Microswitches in a transfer switch's drive are screwed flat to earthed sheet steel, and each needs insulation beneath it. Millimetres from the midpoint between its two screws, y toward the button:

- 4,500 a year, three per cabinet.
- M2 screws at x ±4.75.
- The switch is 6.4 thick and covers y -2.9 to 7.3. Its button, at half thickness, must stand 4.2 above the steel.
- Bare 230 V lugs reach x ±8.25 and y -9.3. They are 3.2 tall, centred on the switch's thickness. Keep at least 5.5 from lug to steel round the insulation's outer edge.
- A stop post of 8.5 diameter stands at x 17, y 3.8.
- A moving arm comes to y 8, its underside 1 above the steel.
- The switch can be shifted 1 either way along y when it is set.
- Switches are fitted either face up.
- Air up to 40 °C.

Screwed straight to the steel, the switch would hold its live lugs only 1.6 mm above it. I put a flat pad between them, die cut from polycarbonate sheet. The V0 grade resists burning, which matters beside live lugs.

The thickness follows from the button: 4.2 - 3.2 = 1 mm.

The pad is 26 x 19 mm. It passes the lugs by 4.75 mm at the sides and 5.7 mm at their tips. The shortest way round its edge is √(4.75² + 1.6²) + 1 = 6.0 mm. Toward the button it stops at y 4, under the switch's body, because the arm's underside runs level with the pad's top.

The corners have 4 mm radii. A square corner would lie 4.0 mm from the stop post's centre, inside its 4.25 mm radius; the rounded one clears the post by 0.6 mm, or 0.2 mm with the switch set fully forward.

Two 2.4 mm holes take the screws. The outline is symmetrical left to right, so one shape suits switches fitted either face up.

CAD program (build123d, mm):

```python
"""Switch pad. Insulates a limit switch's lugs from the chassis."""

from build123d import *

LIMIT_PITCH = 9.5
PAD = 1
UP = (Align.CENTER, Align.CENTER, Align.MIN)
CUT = Mode.SUBTRACT


def block(xs, ys, zs, mode=Mode.ADD):
    """A box between limits; a single number is a centred size."""
    limits = [sorted(v) if isinstance(v, tuple) else (-v / 2, v / 2) for v in (xs, ys, zs)]
    with Locations(tuple((a + b) / 2 for a, b in limits)):
        Box(*(b - a for a, b in limits), mode=mode)


def rod(d, z0, z1, places=((0, 0),), mode=Mode.ADD):
    with Locations(*places), Locations((0, 0, z0)):
        Cylinder(d / 2, z1 - z0, align=UP, mode=mode)


def bore(d, z0, z1, places=((0, 0),)):
    rod(d, z0, z1, places, CUT)


with BuildPart() as pad:
    block(26, (-15, 4), PAD)
    fillet(pad.edges().filter_by(Axis.Z), 4)
    bore(2.4, -1, 1, [(-LIMIT_PITCH / 2, 0), (LIMIT_PITCH / 2, 0)])

result = pad.part
```
